Belly of a suction pool cleaner. It carries two rocking arms and two hinged flaps, and leads dirty water to the nozzle.

Datum: pool floor under the centre; x left, y rearward, z up. It screws up against a flat at z = 48, with 4.2 mm screws at (±36, −68.5), (±43, 66) and, into a boss ending at z = 33, (0, −31). Pegs of 4.4 mm hang at (±33, 80). The nozzle, 20 mm bore, starts at (0, 13).

Arm axis: y = −16, z = 27, with 17 mm bushes at the sides and a saddle in the middle: an 8 mm half-round, 28 mm long, between 12.8 mm bearings that reach x = ±29. A 2.9 mm tapping screw, which ends at z = 14.2, holds the saddle down. Before assembly, loose arms must stay within 5 degrees of upright. Flaps, 97 mm wide, 48 long inward of the hinge and 10.5 outward, hinge at y = ±96, z = 29.6 on 6.4 mm nibs, 102 mm over their ends, and lift 18 degrees. An adjuster of 9.6 mm turns in the left side at y = 83.1, z = 37.7. A spring presses each flap down: the rear one bears on the adjuster, the front one on this part, upward at (−45.5, −86.3), z = 36.2.

Pods swing beyond x = ±53.6. Gravel of 6 mm passes below, though the body sinks 4.4 mm. Jam load: 55 N fore and aft at each arm. 50,000 a year.

Gravel and sinking need 10.4 mm, so the underside lies at z = 12. The body is 104 mm wide, which leaves 1.6 mm to the pods.

It is an ABS trough with 3 mm walls, moulded with a slide at each side for the cross holes. The middle opens upward for the arms. Both ends open downward for the flaps, and the sloping walls between them give the flaps room to lift.

The side walls hold the arm bushes: 55 N on 17 × 3 mm is 1.1 MPa. A ribbed cradle with a fork at each end keeps the saddle from twisting. Ribs beside each arm stop it at 4 degrees from upright.

The flaps' holes are 6.65 mm. Ramps below them lead the nibs up until they snap in. The adjuster's bore has a slot for a bayonet lug and three small holes that mark its settings.

The inlet is a funnel, 25 mm wide at its mouth. Two 5 mm drains let sand and water out of the trough.

The part in FreeCAD (millimetres):

```python
"""Lower body."""

import math
import FreeCAD as App
import Part
from FreeCAD import Vector

DRAFT = 0.7
FINE_DRAFT = 0.55
WALL, THIN_WALL = 3, 2.4
WALL_FILLET = WALL / 2
ROOT_FILLET = WALL / 4
PLAY = 0.25
CLEAR_D = 4.7
BOSS_D = 9.6
WELL_D = 11
SMALL_PILOT_D = 2.3
VENT_D = 3
FLOOR_Z = 48
NOZZLE_Y = 13
NOZZLE_D = 20
LONG_SCREWS = [(36, -68.5), (43, 66)]
DOWELS = [(33, 80)]
TURBINE_Y = -16
ECCENTRIC_D = 32
ROLLER_D = 22
ROLLER_PLAY = 0.2
PIVOT_Z = 27
ARM_X = 41
ARM_HUB_CORNER, ARM_KNEE_HEIGHT, ARM_LEG_HALF, ARM_STOP = (9, -3), 42, 6, 4  # the stops hold a loose arm within 4 degrees of upright
BUSH_D = 17
SADDLE_R = 4
CRADLE_X = 11.8
KEEL_X, KEEL_Z, KEEL_FLAT_Y, KEEL_SLOPE_Y, KEEL_END_Y = 52, 12, 42, 60, 107
CENTRE_SCREW_Y = -31
CENTRE_SCREW_Z = 33
DRAINS, DRAIN_D = [(36, 33)], 5
FLAP_Y = 96
FLAP_Z = 29.6
FLAP_SLOPE = 18
NIB_D = 6.4
ENTRY_X = (50.6, 49.5)
ENTRY_HEIGHT = 9.6
ARBOR_END_X = 37.2
CAM_D = 9.6
CAM_PIN_D = 3
CAM_THROW = 3.2
CAM_STEP = 25
DETENT_R = 17
DETENT_D = 2.6
BAYONET_HALF = 1.5
BAYONET_R = 6.4
BAYONET_TURN = -75
CHEEK_VENT_Y, CHEEK_VENT_Z = 98, 43
COIL_OUTSIDE = 6.6
FLAP_LEG_REST = 9.7


def sin(degrees):
    return math.sin(math.radians(degrees))


def cos(degrees):
    return math.cos(math.radians(degrees))


def tan(degrees):
    return math.tan(math.radians(degrees))


def lean(height, draft=DRAFT):
    return abs(height) * tan(draft)


def pairs(points):
    return [(side * x, y) for x, y in points for side in (1, -1)]


SIDES = (1, -1)
FLANGE_Z = FLOOR_Z - WALL
ROLLER_SPREAD = (ECCENTRIC_D + ROLLER_D) / 2 + ROLLER_PLAY
CAM_Y, CAM_Z = FLAP_Y - FLAP_LEG_REST - CAM_THROW, FLAP_Z + COIL_OUTSIDE + CAM_PIN_D / 2


def drafted(x0, x1, y0, y1, z0, z1, draft=DRAFT):
    """An oblong at z0, narrowing toward z1."""
    inset = lean(z1 - z0, draft)
    root = (x0, x1, -y1, -y0)
    tip = (x0 + inset, x1 - inset, -y1 + inset, -y0 - inset)
    low, high = (root, tip) if z1 > z0 else (tip, root)
    # a wedge narrows along its y, which is then turned up
    wedge = Part.makeWedge(low[0], min(z0, z1), low[2], high[2], high[0],
                           low[1], max(z0, z1), low[3], high[3], high[1])
    return wedge.rotated(Vector(0, 0, 0), Vector(1, 0, 0), 90)


def post(d, z0, z1, x=0, y=0, draft=DRAFT):
    """A round of diameter d at z0, narrowing toward z1."""
    radii = (d / 2, d / 2 - lean(z1 - z0, draft))
    if z1 < z0:
        radii = radii[::-1]
    return Part.makeCone(radii[0], radii[1], abs(z1 - z0), Vector(x, y, min(z0, z1)))


def hole(d, z0, z1, x=0, y=0):
    return Part.makeCylinder(d / 2, z1 - z0, Vector(x, y, z0))


def across(points, x0, x1):
    """An outline of (y, z) points, extruded along x."""
    corners = [Vector(x0, y, z) for y, z in points]
    return Part.Face(Part.makePolygon(corners + corners[:1])).extrude(Vector(x1 - x0, 0, 0))


def rib(start, end, z0, z1, thick=2):
    """A straight rib between two points of the plan, rooted at z0."""
    start, end = Vector(*start), Vector(*end)
    run = end - start
    straight = drafted(0, run.Length, -thick / 2, thick / 2, z0, z1, FINE_DRAFT)
    bearing = math.degrees(math.atan2(run.y, run.x))
    return straight.rotated(Vector(0, 0, 0), Vector(0, 0, 1), bearing).translated(start)


def inside_corners(shape):
    """The edges at which two faces meet in a notch, each with its middle."""
    solid = shape.Solids[0]
    corners = []
    for edge in solid.Edges:
        faces = solid.ancestorsOfType(edge, Part.Face)
        if len(faces) != 2:
            continue
        middle = edge.valueAt((edge.FirstParameter + edge.LastParameter) / 2)
        n1, n2 = [face.normalAt(*face.Surface.parameter(middle)) for face in faces]
        # off a notch, a step out of one face and into the other stays in the material
        if n1.cross(n2).Length > 0.1 and solid.isInside(middle + (n1 - n2) * 0.05, 1e-6, False):
            corners.append((middle, edge))
    return corners


def blended(before, after, r, reach=KEEL_END_Y):
    """Fillets the inside corners that are new since before and within reach along y, but for the short ones across the ends of ribs."""
    old = [middle for middle, edge in inside_corners(before)]
    edges = [edge for middle, edge in inside_corners(after)
             if abs(middle.y) < reach and edge.Length > 3.5 * r and all((middle - m).Length > 0.02 for m in old)]
    return after.makeFillet(r, edges)


def cheek_holes():
    """Diameter, y and z of the holes through both cheeks of the keel: for the bushes, the flaps' nibs and the air above the flaps."""
    return [(BUSH_D + 0.1, TURBINE_Y, PIVOT_Z), *((NIB_D + PLAY, end * FLAP_Y, FLAP_Z) for end in SIDES), *((VENT_D, end * CHEEK_VENT_Y, CHEEK_VENT_Z) for end in SIDES)]


def adjuster_holes(x0, x1):
    """In the left cheek: the adjuster's bore with the way in for its lug, and a hole that marks and holds each setting."""
    along = Vector(1, 0, 0)
    bore = Part.makeCylinder((CAM_D + PLAY) / 2, x1 - x0, Vector(x0, CAM_Y, CAM_Z), along)
    half = BAYONET_HALF + PLAY
    lug = Part.makeBox(x1 - x0, BAYONET_R + PLAY, 2 * half, Vector(x0, CAM_Y, CAM_Z - half))
    lug = lug.rotated(Vector(x0, CAM_Y, CAM_Z), along, BAYONET_TURN - 90)
    detents = [Part.makeCylinder(DETENT_D / 2, x1 - x0, Vector(x0, CAM_Y + DETENT_R * cos(a), CAM_Z + DETENT_R * sin(a)), along)
               for a in (-90 - CAM_STEP, -90, -90 + CAM_STEP)]
    return [bore, lug, *detents]


def arm_stop_y(z):
    """How far from the pivot an arm's slanted edge lies at height z, when the arm leans on its stop."""
    turn = App.Rotation(Vector(0, 0, 1), -ARM_STOP)
    hub, knee = (turn.multVec(Vector(*p)) for p in (ARM_HUB_CORNER, (ROLLER_SPREAD + ARM_LEG_HALF, ARM_KNEE_HEIGHT)))
    return hub.x + (knee.x - hub.x) * (z - PIVOT_Z - hub.y) / (knee.y - hub.y)


inner_x, lip_y = KEEL_X - WALL, KEEL_END_Y - THIN_WALL
lip_z = [FLAP_Z + ((y - FLAP_Y) * sin(FLAP_SLOPE) - COIL_OUTSIDE) / cos(FLAP_SLOPE) for y in (lip_y, KEEL_END_Y + 1)]
keel = [(KEEL_FLAT_Y, KEEL_Z), (KEEL_SLOPE_Y, FLANGE_Z)]

room = [*keel, (lip_y - lean(18), FLANGE_Z), (lip_y, lip_z[0]), (KEEL_END_Y + 1, lip_z[1]), (KEEL_END_Y + 1, KEEL_Z)]
flap_room = drafted(-inner_x - 0.1, inner_x + 0.1, -KEEL_END_Y - 5, KEEL_END_Y + 5, KEEL_Z, FLANGE_Z)
flap_room = flap_room.common(across(room, -KEEL_X, KEEL_X))
flap_rooms = [flap_room, flap_room.mirror(Vector(0, 0, 0), Vector(0, 1, 0))]

hollow = drafted(-inner_x, inner_x, -KEEL_END_Y, KEEL_END_Y, FLOOR_Z, KEEL_Z + WALL)
inside = [(y - WALL * 1.14, z) for y, z in (keel[0], (KEEL_SLOPE_Y + (KEEL_SLOPE_Y - KEEL_FLAT_Y) * WALL / (FLANGE_Z - KEEL_Z), FLOOR_Z))]
trough = hollow.common(across([*inside, *((-y, z) for y, z in inside[::-1])], -KEEL_X, KEEL_X))

# stops of one arm, on a strip of cheek and floor
stop_y = arm_stop_y(FLOOR_Z - 1) + 0.9
strip = Part.makeBox(inner_x + 1 - ARM_X + WALL, 2 * (stop_y + WALL), FLOOR_Z - KEEL_Z - WALL + 1,
                     Vector(ARM_X - WALL, -stop_y - WALL, KEEL_Z + WALL - 1))
strip = strip.cut(hollow)
stops = strip.fuse([rib((ARM_X - 1, end * stop_y), (inner_x + 0.5, end * stop_y), KEEL_Z + WALL, FLOOR_Z - 1, THIN_WALL) for end in SIDES])
stops = blended(strip, stops.removeSplitter(), ROOT_FILLET)

# outline of the cheeks
heel, bulge, toe = (FLAP_Y + 3, FLAP_Z - 9), (KEEL_END_Y - 2, FLAP_Z - 5.5), (KEEL_END_Y + 0.5, FLAP_Z + 1)
x0 = -KEEL_X - 1
under = Part.makePolygon([Vector(x0, y, z) for y, z in ((-heel[0], heel[1]), (-KEEL_SLOPE_Y, KEEL_Z), (KEEL_SLOPE_Y, KEEL_Z), heel)])
over = Part.makePolygon([Vector(x0, y, z) for y, z in (toe, (toe[0], FLOOR_Z), (-toe[0], FLOOR_Z), (-toe[0], toe[1]))])
right = Part.Arc(*(Vector(x0, y, z) for y, z in (heel, bulge, toe))).toShape()
left = Part.Arc(*(Vector(x0, -y, z) for y, z in (toe, bulge, heel))).toShape()
cheek = Part.Face(Part.Wire([*under.Edges, right, *over.Edges, left])).extrude(Vector(2 * KEEL_X + 2, 0, 0))

hull = drafted(-KEEL_X, KEEL_X, -KEEL_END_Y, KEEL_END_Y, FLOOR_Z, KEEL_Z).common(cheek).removeSplitter()
body = hull.cut(flap_rooms).cut(trough)
body = body.fuse(post(NOZZLE_D + 2 * WALL + 1, KEEL_Z, FLOOR_Z, 0, NOZZLE_Y))  # inlet
body = blended(hull, body.removeSplitter(), WALL_FILLET)

plain = body
body = plain.fuse([
    post(WELL_D + 2 * THIN_WALL, KEEL_Z, CENTRE_SCREW_Z, 0, CENTRE_SCREW_Y),
    # cradle of the saddle, with a fork at each end against yaw
    rib((-CRADLE_X, TURBINE_Y), (CRADLE_X, TURBINE_Y), KEEL_Z + WALL, PIVOT_Z - 2.5),
    *(rib((side * CRADLE_X, TURBINE_Y - SADDLE_R - THIN_WALL), (side * CRADLE_X, TURBINE_Y + SADDLE_R + THIN_WALL), KEEL_Z + WALL, PIVOT_Z - 0.8, THIN_WALL) for side in SIDES),
    post(BOSS_D - 2, KEEL_Z + WALL, PIVOT_Z - 2.5, 0, TURBINE_Y),
])
body = blended(plain, body.removeSplitter(), ROOT_FILLET, KEEL_FLAT_Y)

both_stops = [stops, stops.mirror(Vector(0, 0, 0), Vector(1, 0, 0))]
body = body.fuse([s.translated(Vector(0, TURBINE_Y, 0)) for s in both_stops]).removeSplitter()

body = body.cut([
    post(NOZZLE_D + 2 * lean(FLOOR_Z - KEEL_Z), KEEL_Z, FLOOR_Z, 0, NOZZLE_Y),
    post(NOZZLE_D + 5, KEEL_Z, KEEL_Z + 2.5, 0, NOZZLE_Y, draft=45),
    post(WELL_D, KEEL_Z, CENTRE_SCREW_Z - WALL, 0, CENTRE_SCREW_Y),
    hole(CLEAR_D, KEEL_Z, CENTRE_SCREW_Z, 0, CENTRE_SCREW_Y),
    # sand and water leave the trough here
    *(hole(DRAIN_D, KEEL_Z, KEEL_Z + WALL, x, y) for x, y in pairs(DRAINS)),
    post(SMALL_PILOT_D + 0.2, PIVOT_Z, KEEL_Z + 1.6, 0, TURBINE_Y, FINE_DRAFT),
    Part.makeCylinder(SADDLE_R, 28, Vector(-14, TURBINE_Y, PIVOT_Z), Vector(1, 0, 0)),
])

# ledge for the front flap's spring
ledge_y = FLAP_LEG_REST - FLAP_Y
ledge = drafted(1 - KEEL_X, -ARBOR_END_X - 5, ledge_y - 1.1, ledge_y + 1.1, FLANGE_Z, FLAP_Z + COIL_OUTSIDE)
body = body.fuse(ledge).removeSplitter()

# ramps that lead the flaps' nibs in
mouth_x = ENTRY_X[0] + 2 * (ENTRY_X[0] - ENTRY_X[1]) / ENTRY_HEIGHT
entry = [(inner_x - 1, FLAP_Z), (ENTRY_X[1], FLAP_Z), (mouth_x, FLAP_Z - ENTRY_HEIGHT - 2), (inner_x - 1, FLAP_Z - ENTRY_HEIGHT - 2)]
entry_half = NIB_D / 2 + 0.6
ramps = []
for end in SIDES:
    for side in SIDES:
        corners = [Vector(side * x, end * FLAP_Y - entry_half, z) for x, z in entry]
        ramps.append(Part.Face(Part.makePolygon(corners + corners[:1])).extrude(Vector(0, 2 * entry_half, 0)))
body = body.cut(ramps)

body = body.cut([hole(CLEAR_D, FLANGE_Z, FLOOR_Z, x, y) for x, y in pairs(LONG_SCREWS + DOWELS)])
body = body.cut([Part.makeCylinder(d / 2, KEEL_X - inner_x + 1, Vector(side * (inner_x - 1), y, z), Vector(side, 0, 0))
                 for d, y, z in cheek_holes() for side in SIDES])
body = body.cut(adjuster_holes(inner_x - 1, KEEL_X))

result = body.removeSplitter()
Part.show(result)
```
